A switch handle is screwed to the outside of a cabinet door, and splashes must not get in through the holes behind it.
- Door: flat sheet with a 22 mm hole for the shaft and two 4.5 mm screw holes, 49.5 mm apart on a line through its centre.
- Handle: round flat base, 66 mm across. Two spigots, 6.4 mm across, surround the screws and stop on the door, which leaves 1.2 mm between base and door.
- A 14 mm cross pin on the shaft passes the middle whenever the door opens.
- The seal shouldn't show outside the handle, and should stay in place while the handle is offered up.
- Indoors, in damp plant rooms; 20,000 a year.

One flat ring seals all three holes. EPDM stands damp and ageing, and sheet cut on a steel-rule die needs no mould.

The spigots fix the gap at 1.2 mm, so a 1.5 mm sheet is squeezed by 20%, however hard the screws are tightened. A solid rubber ring this wide would hardly give that much, so the sheet has to be a soft cellular grade, with closed cells: open ones would soak up splashes and pass them on at so light a squeeze. An adhesive face holds it on the base during fitting.

The outside is 65.5 mm, just within the handle's edge. The inside matches the door's 22 mm hole, which leaves the cross pin free. Two holes of 6.6 mm clear the spigots by 0.1 mm all round. The narrowest web, between them and the outer edge, is 4.7 mm: enough to seal, and to cut cleanly.

The part in CadQuery (millimetres):

```python
"""Gasket. Seals the door's three holes"""

import cadquery as cq

COLLAR_R = 33
DOOR_SCREWS = [(17.5, 17.5), (-17.5, -17.5)]
GASKET_T = 1.5
SPIGOT = (6.4, 1.2)

GASKET = (2 * COLLAR_R - 0.5, 22, SPIGOT[0] + 0.2)  # outside, the door's centre hole, round the spigots

result = (
    cq.Workplane("XY")
    .circle(GASKET[0] / 2)
    .circle(GASKET[1] / 2)
    .extrude(GASKET_T)
    .cut(
        cq.Workplane("XY")
        .pushPoints(DOOR_SCREWS)
        .circle(GASKET[2] / 2)
        .extrude(3 * GASKET_T, both=True)
    )
)
```
